The turning side of our joint's crossed roller bearing is split at the middle of the rollers. Please design the front half, which carries the gear's output ring. Zero is the split face; heights run forward.

Rollers of 2.5 mm run at 45° on a 36 mm circle centred at zero, inside a fixed ring of 36.4 bore. The rear half enters with a 23.99 mm spigot, 1.2 high. The output ring sits at height 5 and enters with a 23.99 spigot, 1 deep. A 20 mm gear sleeve passes through the middle and flexes by a few tenths.

On a 28.8 circle, M2 screws reach 3 mm in: from the front in two of four places at 0° + 90°k, from the rear at 45° + 90°k. Eight M2.5 link bolts at 22.5° + 45°k pass right through and clamp the stack.

A seal lip for a 34.5 mm shaft runs at height 3.8, in grease, at 60 rpm. Tilt is 1.8 N m. Quantity: 1,500 a year.

One small ring has to offer a hard roller flank, a smooth seal land and threads. I turn it from 16MnCr5 tube, drill and tap it soft, case-harden the flank alone, and grind flank, bore, faces and land.

The seal wants 34.5 mm, but the race gains from more. So the flank runs out to 35.2, which the ring keeps up to a height of 2.2 mm before it tapers to 34.5. That makes the flank 1.9 mm long instead of 1.4. At 60 rpm the lip rubs at 0.1 m/s, which a soft ground land stands.

The 24 mm bore runs straight through, so one grinding pass centres both neighbours, and it clears the sleeve by 2 mm all round.

The link bolts get 2.7 mm holes. These leave only 0.48 mm to the root of the race, the weak spot of the part, and the reason to keep the case off the holes. The eight M2 threads run right through.

CAD program (build123d, mm):

```python
"""Inner ring. The upper half of the split inner ring: seal land, threads for circular spline and lower race, and holes that the link's bolts pass through."""

import math
from build123d import *

EDGE = 0.3
M2 = 2
M2_MOUTH = 2.4
M25_CLEAR = 2.7
ROLLER_D = 2.5
ROLLER_CIRCLE = 36
RACE_V = ROLLER_D * math.sqrt(2)  # across the raceway's corners, with no play: the rings are gauged, and take the grade of rollers that is 0.002 tight
INNER_H, INNER_BORE, INNER_LAND_D, INNER_LAND_H = 5, 24, 35.2, 2.2
CLAMP_ANGLES = [45 + 90 * k for k in range(4)]
OUTPUT_D = 34.5
OUTPUT_CIRCLE = 28.8
OUTPUT_ANGLES = [22.5 + 45 * k for k in range(8)]
OUTPUT_NOTCH_ANGLES = [90 * k for k in range(4)]


def polar(circle, angle):
    """x, y on a circle of that diameter."""
    return circle / 2 * math.cos(math.radians(angle)), circle / 2 * math.sin(math.radians(angle))


def spots(circle, angles, z=0, up=True):
    """Places on a bolt circle, with x outward, on a face that looks up or down."""
    return [Pos(*polar(circle, a), z) * Rot(0, 0, a) * Rot(0 if up else 180, 0, 0) for a in angles]


def chamfered(corners):
    """A half section's (diameter, z) points, from corners (diameter, z) and (diameter, z, chamfer)."""
    points = []
    for k, (d, z, *size) in enumerate(corners):
        for other in (corners[k - 1], corners[(k + 1) % len(corners)]) if size else ():
            share = size[0] / math.hypot((other[0] - d) / 2, other[1] - z)
            points.append((d + (other[0] - d) * share, z + (other[1] - z) * share))
        points += [] if size else [(d, z)]
    return points


def half_section(corners):
    """The sketch that a round piece is revolved from."""
    with BuildSketch(Plane.XZ) as sketch:
        with BuildLine():
            Polyline([(d / 2, z) for d, z in chamfered(corners)], close=True)
        make_face()
    return sketch.sketch


RACE_IN = ROLLER_CIRCLE - RACE_V
INNER_FLANK = (INNER_LAND_D - RACE_IN) / 2
INNER_RING_SECTION = [
    (INNER_BORE, 0, EDGE), (RACE_IN, 0), (INNER_LAND_D, INNER_FLANK), (INNER_LAND_D, INNER_LAND_H), (OUTPUT_D, INNER_LAND_H + EDGE), (OUTPUT_D, INNER_H, EDGE), (INNER_BORE, INNER_H, EDGE)]

with BuildPart() as ring:
    revolve(half_section(INNER_RING_SECTION), Axis.Z)
    with Locations(spots(OUTPUT_CIRCLE, OUTPUT_ANGLES, INNER_H)):
        Hole(M25_CLEAR / 2)
    with Locations(spots(OUTPUT_CIRCLE, OUTPUT_NOTCH_ANGLES + CLAMP_ANGLES, INNER_H)):
        CounterSinkHole(M2 / 2, M2_MOUTH / 2, counter_sink_angle=90)

result = ring.part
```
